The front edge of a temperature knob gets a bright metallic-looking ring, which fingers grip and turn. Heights z are from the panel's flange face, positive to the front, and radii from the knob's axis.

The knob's front edge is at z 15.5, outer radius 19.4. Its bore has radius 17.23 there and narrows evenly to 17.15 at z 8. Two barbs 4 mm wide face each other in the bore, at twelve and six o'clock. Each reaches in to radius 16.65, with its catch at z 8 there and z 7.75 at the wall, and a ramp in front. Below them, from z 8 to 6, the knob has slots 8.05 mm wide. Another part fills the space behind z 5.8.

Inside the ring a key of radius 15.4, its face at z 19, moves back by 1.7 mm without touching.

The ring must not rattle, turn on the knob or come off under a pull of about 30 N. It is fitted from the front. Two per panel, 600,000 a year.

Bright, light and cheap at 600,000 a year means moulded ABS with chromium plating. The visible part is rounded, since sharp edges plate thickly. It ends flush with the key at z 19 and clears it by at least 0.55 mm.

A spigot 1.5 mm deep, 0.03 mm oversize on the radius, grips the knob's bore and stops rattle. Two tongues reach down to z 6.2. They fit the 8.05 mm slots, which keeps the ring from turning, and end about 0.4 mm short of the part behind.

Each tongue has a window for a barb. Its lower edge is at z 7.55, which leaves 0.2 mm behind the catch, so the tongue snaps in fully even when lengths scatter.

Going in, a tongue bends 0.53 mm over about 8 mm: 1.5 × 1.3 × 0.53 / 7.95² = 1.6 %. ABS bears that once. The tongues stay unplated, since a plated skin would crack there.

The model, in CadQuery:

```python
"""Knob ring."""

import math

import cadquery as cq

FINE = 0.5  # degrees: on ribs and guides
PLAY, GRIP = 0.2, 0.03  # across a running fit, and the crush on each side of a tight one
DROP = 0.25
EYE_H = 1.9
KNOB_R = 20.4
KNOB_TOP_R = 19.4
KNOB_TOP = 15.5
KNOB_H = 19
SEAT_R = 15.4
KNOB_MOUTH = 17.23
SNAP_Z = 8
TONGUE_W = 8
KNOB_BARB_W = 4
RING_ROOM = 0.2  # free behind the knob's barbs when the bright ring is seated
RING_CATCH = SNAP_Z - GRIP - RING_ROOM


def wall(depth):
    """A round wall down from the knob's top, with draft on both sides."""
    lean = depth * math.tan(math.radians(FINE))
    return (
        cq.Workplane("XZ")
        .polyline([
            (bore, KNOB_TOP),
            (spigot, KNOB_TOP),
            (spigot - lean, KNOB_TOP - depth),
            (bore + lean, KNOB_TOP - depth),
        ])
        .close()
        .revolve(360, (0, 0, 0), (0, 1, 0))
    )


def wedge(width, depth, angle):
    """A bar across the knob, down from its top, that narrows by the angle on each side."""
    x = width / 2
    low = x - depth * math.tan(math.radians(angle))
    return (
        cq.Workplane("XZ")
        .polyline([(-x, KNOB_TOP), (x, KNOB_TOP), (low, KNOB_TOP - depth), (-low, KNOB_TOP - depth)])
        .close()
        .extrude(KNOB_R, both=True)
    )


def eye_level(catch):
    """The middle of a latch window whose lower edge presses on a sloping catch."""
    return catch - DROP + GRIP + EYE_H / 2


bore, spigot = SEAT_R + 0.55, KNOB_MOUTH + GRIP
ring = (
    cq.Workplane("XZ")
    .moveTo(bore + 1.2, KNOB_H)
    .lineTo(bore + 0.1, KNOB_H - 0.9)
    .lineTo(bore, KNOB_TOP)
    .lineTo(KNOB_TOP_R + 0.1, KNOB_TOP)
    .lineTo(KNOB_TOP_R + 0.1, KNOB_TOP + 0.8)
    .radiusArc((bore + 1.2, KNOB_H), -2.9)
    .close()
    .revolve(360, (0, 0, 0), (0, 1, 0))
)

# a tight spigot and latch tongues
rim = wall(1.5).cut(wedge(TONGUE_W + 3, 1.5, -FINE))
tongue_h = KNOB_TOP - (RING_CATCH - 1.6)
tongues = wall(tongue_h).intersect(wedge(TONGUE_W + 0.1, tongue_h, FINE))
eyes = cq.Workplane("XY", origin=(0, 0, eye_level(RING_CATCH))).box(KNOB_BARB_W + PLAY, 2 * KNOB_R, EYE_H)

result = ring.union(rim).union(tongues).cut(eyes)
```
